Main floor of a 12 kg quadcopter; 200 a year. Origin at its centre, nose toward -y, millimetres. Screws are M3, but for 2.9 mm thread-forming ones in the slot blocks and aerial pods.

Above:
- arm clamps on the diagonals at radii 107 and 144, screws 17.5 either side; a hard landing loads each pair with 43 N m
- pillars: eight at radius 154, from 22.5°
- power board: (±46, ±19), (-18.5, 50)
- computer (±27, -117±24), radio (106±17, ±25), modem (-136±11, ±23)
- slot blocks: diagonals, radius 159

Board and modules need outside air.

Below:
- gimbal hangers: (±63, ±114.2), (±76.2, ±40), and clamp holes (±89.4, ±114.2)
- lamp panel: (±40, -125), (±40, -85)
- tail panel: (±36, 144)
- aerial pods: (153, ±9), (-106, ±9); their coax rises at y = ±29

Grommets: 14 mm at (-22, -73), (±22, 82); 20 mm at (-72, 7).

The canopy's inside radius is 168. A 23 mm wide tongue rises past the edge at x = 161 during fitting.

This floor has to be light and stiff, and full of holes. I rout it from 3 mm phenolic laminate. A 330 mm disc weighs about 0.35 kg before cutting, against 0.69 kg in aluminium, and it can't short a board that works loose.

The diameter leaves 3 mm to the canopy all round. Every screw hole is 3.4 mm, so one size serves all 63. The clamp screws sit in pairs close beside each arm, so the landing moment enters as a push and a pull 37 mm apart.

Air comes through slots: five of 6 x 44 mm under the power board, and three 6 mm wide under each module, kept inside its screws. Slots of 10 x 22 mm pass the aerial leads with their plugs on.

At the +x edge a notch, 29 mm wide, cuts in to x = 160.5, so the tongue can pass with 0.5 mm to spare. All inside corners are round, to suit a router cutter.

CAD program (CadQuery, mm):

```python
"""Lower plate; z = 0 at its underside."""

import math
import cadquery as cq

CLEAR = {2: 2.2, 2.5: 2.7, 3: 3.4, 4: 4.5, 5: 5.5}
HEADINGS = (315, 45, 135, 225)  # front left, rear left, rear right, front right
PLATE_T = 3
LOWER_D = 330
CLAMP_R = (107, 144)
CLAMP_PITCH = 35
BLOCK_W = 23
BLOCK_SCREW = 159
PILLAR_R = 154
GROMMET_HOLE = 14
BELLY_WAYS = {"lamps": (-22, -73), "video": (-22, 82), "switch": (22, 82)}
FEED_WAY, FEED_WAY_D = (-72, 7), 20
COMPUTER, RADIO, MODEM = (-32, 32, -146, -88, 24), (84, 128, -30, 30, 16), (-152, -120, -28, 28, 12)  # x, y and height
LAMP_POSTS = [(-40, -125), (40, -125), (-40, -85), (40, -85)]
TAIL_SCREWS = [(-36, 144), (36, 144)]
RADIO_POD = (148, 165, 157, 378, 153)  # from x, to x, the aerials' x and z, the x of its screws and lead slots
MODEM_POD = (-150, -97, -106, 391, -106)
TONGUE_NOTCH = 160.5
CLUSTER = (76.2, 76)
HANGERS = [(-13.2, 38.2), (13.2, 38.2), (0, -36)]  # from the cluster's middle; the second shares an arm clamp's hole


def polar(r, angle, across=0):
    a = math.radians(angle)
    return r * math.cos(a) - across * math.sin(a), r * math.sin(a) + across * math.cos(a)


def circle_of(count, d, start=0):
    return [polar(d / 2, start + 360 * k / count) for k in range(count)]


def corners(wide, long, x=0, y=0):
    return [(x + i * wide / 2, y + j * long / 2) for i in (-1, 1) for j in (-1, 1)]


def module_screws(module):
    x0, x1, y0, y1, _ = module
    return corners(x1 - x0 - 10, y1 - y0 - 10, (x0 + x1) / 2, (y0 + y1) / 2)


CLAMP_SCREWS = [polar(r, a, s * CLAMP_PITCH / 2) for a in HEADINGS for r in CLAMP_R for s in (-1, 1)]
PILLARS = circle_of(8, 2 * PILLAR_R, 22.5)
POWER_SCREWS = corners(92, 38) + [(-18.5, 50)]  # the fifth backs the terminals
QUARTERS = corners(2, 2)
HANGER_AT = [(i * (CLUSTER[0] + x), j * (CLUSTER[1] + y)) for i, j in QUARTERS for x, y in HANGERS]
SADDLE_HANGERS = [p for p in CLAMP_SCREWS if any(math.dist(p, q) < 1 for q in HANGER_AT)]
PLATE_HANGERS = [q for q in HANGER_AT if all(math.dist(p, q) > 1 for p in SADDLE_HANGERS)]


def pod_screws(pod):
    return [(pod[4], -9), (pod[4], 9)]


screws = CLAMP_SCREWS + PILLARS + POWER_SCREWS + PLATE_HANGERS + LAMP_POSTS + TAIL_SCREWS + [polar(BLOCK_SCREW, a) for a in HEADINGS]
screws += [q for module in (COMPUTER, RADIO, MODEM) for q in module_screws(module)] + pod_screws(RADIO_POD) + pod_screws(MODEM_POD)

notch = (
    cq.Workplane("XY")
    .box(LOWER_D - TONGUE_NOTCH, BLOCK_W + 6, PLATE_T, centered=(False, True, False))
    .edges("|Z")
    .fillet(3)
    .translate((TONGUE_NOTCH, 0, 0))
)

# aerial leads
leads = (
    cq.Workplane("XY")
    .pushPoints([(pod[4], y) for pod in (RADIO_POD, MODEM_POD) for y in (-29, 29)])
    .rect(10, 22)
    .extrude(PLATE_T)
    .edges("|Z")
    .fillet(4)
)

# vents under the power board
vents = cq.Workplane("XY").pushPoints([(x, 0) for x in range(-24, 25, 12)]).slot2D(44, 6, 90).extrude(PLATE_T)

p = (
    cq.Workplane("XY")
    .circle(LOWER_D / 2)
    .extrude(PLATE_T)
    .faces(">Z")
    .workplane(origin=(0, 0, 0))
    .pushPoints(screws)
    .hole(CLEAR[3])
    .pushPoints(list(BELLY_WAYS.values()))
    .hole(GROMMET_HOLE)
    .pushPoints([FEED_WAY])
    .hole(FEED_WAY_D)
    .cut(notch)
    .cut(leads)
    .cut(vents)
)

for x0, x1, y0, y1, _ in (COMPUTER, RADIO, MODEM):  # these bare each module's floor to the outside air
    p = p.cut(
        cq.Workplane("XY")
        .pushPoints([((x0 + x1) / 2 + x, (y0 + y1) / 2) for x in (-10, 0, 10)])
        .slot2D(y1 - y0 - 22, 6, 90)
        .extrude(PLATE_T)
    )

result = p
```
